- Keeps coolant splash out of a valve box where its sheet-steel tray meets the hood's roof. One is needed at the front and one at the rear, so 4,000 a year.
- Roof: flat inside and 167 mm wide between the hood's sides. Each side already carries a seal 6 mm thick.
- Tray: its upright edges are 2 mm thick and stop 4 mm short of the roof.
- The middle of the rear edge lies about 2 mm from the roof's end; the front edge has room on both sides.
- The hood comes off for service and must close again by hand.

A 2 mm edge has to seal against the roof, and the hood is only sheet, so the seal must be soft. I use closed-cell nitrile sponge with an adhesive back, cut on a steel-rule die. It stays in the hood when the box is opened.

The sponge is 6 mm thick and the tray leaves 4 mm, so the edge presses in by 2 mm, a third of the thickness. That takes up the scatter of folded sheet and still closes by hand.

The length is 167 - 2 × 6 = 155 mm, so the ends butt against the side sponge and leave no open corner. At 10 mm wide, the front strip has at least 3 mm to spare on each side of the edge. The rear strip lies flush with the roof's end, where less than 2 mm remains behind the tray. It must be stuck on with care.

The part in FreeCAD (millimetres):

```python
"""Box roof gasket."""

import FreeCAD as App
import Part
from FreeCAD import Vector

BOX_W = 170
HOOD_T = 1.5
BOX_SPONGE_T = 6

length = BOX_W - 2 * (HOOD_T + BOX_SPONGE_T)

strip = Part.makeBox(length, 10, BOX_SPONGE_T, Vector(-length / 2, -5, 0))

result = strip
Part.show(result)
```
